This gear sits on top of a robot's swing reducer and turns its hollow input, with the robot's cables passing up the middle. Take the end face of the hollow input as zero, upward positive. The input is 116 mm outside and has six M6 threads on a 102 circle. A fixed cable tube, 65 mm across, stands in the centre. A ball bearing of 80 x 100 x 10 in the housing above, from 26 to 36, steadies the gear; the reducer locates it endwise.

The driving pinion has 22 teeth of module 2.5, 150 mm from the axis, with teeth from -2 to 24. Expect 200 N m at peak and 675 rpm, in grease. The shop hobs gears but can't grind hardened teeth. Yearly quantity is 300.

At 150 mm between axes and module 2.5, the gear needs 98 teeth: 250 mm over the tips. They are 24 mm wide, from -2 to 22, inside the pinion's band.

A recess 2 mm deep and 116 across drops over the hollow input and centres the gear. Six M6 screws hold it by friction. At 12 kN each they carry 6 × 12,000 × 0.15 × 0.051 = 550 N m against 200. Their heads are sunk 7 mm, so nothing stands above the gear's face.

Above the teeth a hub steps to 86 mm as a shoulder and then to a ground 80 mm seat for the bearing. The bore is 68 mm, 1.5 clear of the tube all round.

The blank is turned from heat-treated 42CrMo4 bar. Seat and recess are ground, and the teeth are hobbed last, so that no quench can move them.

CAD program (CadQuery, mm):

```python
"""J1 centre gear. Z points up from the gear's lower face, which lies 2 below the end face of the hollow input."""

import math
import cadquery as cq

LEAD = 0.5  # lead-in chamfer
TIGHT = 0.01  # a bearing's seat on its shaft, k5
M6_CLEAR, M6_SINK = 6.6, 11


def polar(radius, angle):
    return radius * math.cos(math.radians(angle)), radius * math.sin(math.radians(angle))


J1_BORE = 117
SLEEVE_SCREWS_PCD = 102  # where the wheel sits on the hollow input
BACKLASH = 0.06
MODULE, TEETH, HIGH = 2.5, 98, 24


def tooth_gap():
    """What the hob takes out between two involute teeth of 20 degrees, centred on X."""
    pitch, pressure = MODULE * TEETH / 2, math.radians(20)
    base, root, top = pitch * math.cos(pressure), pitch - 1.25 * MODULE, pitch + 1.2 * MODULE

    def half_gap(radius):
        roll = math.acos(base / radius)
        return math.degrees((math.pi * MODULE / 2 + BACKLASH) / (2 * pitch) - math.tan(pressure) + pressure + math.tan(roll) - roll)

    right, left = ([polar(r, side * half_gap(r)) for r in (root, (root + top) / 2, top)] for side in (-1, 1))
    return (
        cq.Workplane("XY")
        .moveTo(*right[0])
        .threePointArc(right[1], right[2])
        .lineTo(*left[2])
        .threePointArc(left[1], left[0])
        .close()
        .extrude(HIGH)
        .val()
    )


tip = MODULE * (TEETH + 2) / 2
hub = 86 / 2
seat = (80 + TIGHT) / 2
recess = (J1_BORE - 1) / 2
bore = 68 / 2

blank = (
    cq.Workplane("XZ")
    .polyline([
        (tip - LEAD, 0), (tip, LEAD), (tip, HIGH - LEAD), (tip - LEAD, HIGH),
        (hub, HIGH), (hub, 28 - LEAD), (hub - LEAD, 28),
        (seat, 28), (seat, 38 - LEAD), (seat - LEAD, 38),
        (bore + LEAD, 38), (bore, 38 - LEAD), (bore, 2 + LEAD), (bore + LEAD, 2),
        (recess, 2), (recess, LEAD), (recess + LEAD, 0),
    ])
    .close()
    .revolve(360, (0, 0, 0), (0, 1, 0))
)

# sleeve screws
wheel = (
    blank.copyWorkplane(cq.Workplane("XY", origin=(0, 0, HIGH)))
    .polarArray(SLEEVE_SCREWS_PCD / 2, 0, 360, 6)
    .cboreHole(M6_CLEAR, M6_SINK, 7)
)

# one tooth stands on X
gap = tooth_gap()
gaps = cq.Workplane("XY").polarArray(0, 180 / TEETH, 360, TEETH).eachpoint(lambda place: gap.moved(place))

result = wheel.cut(gaps, clean=False)
```
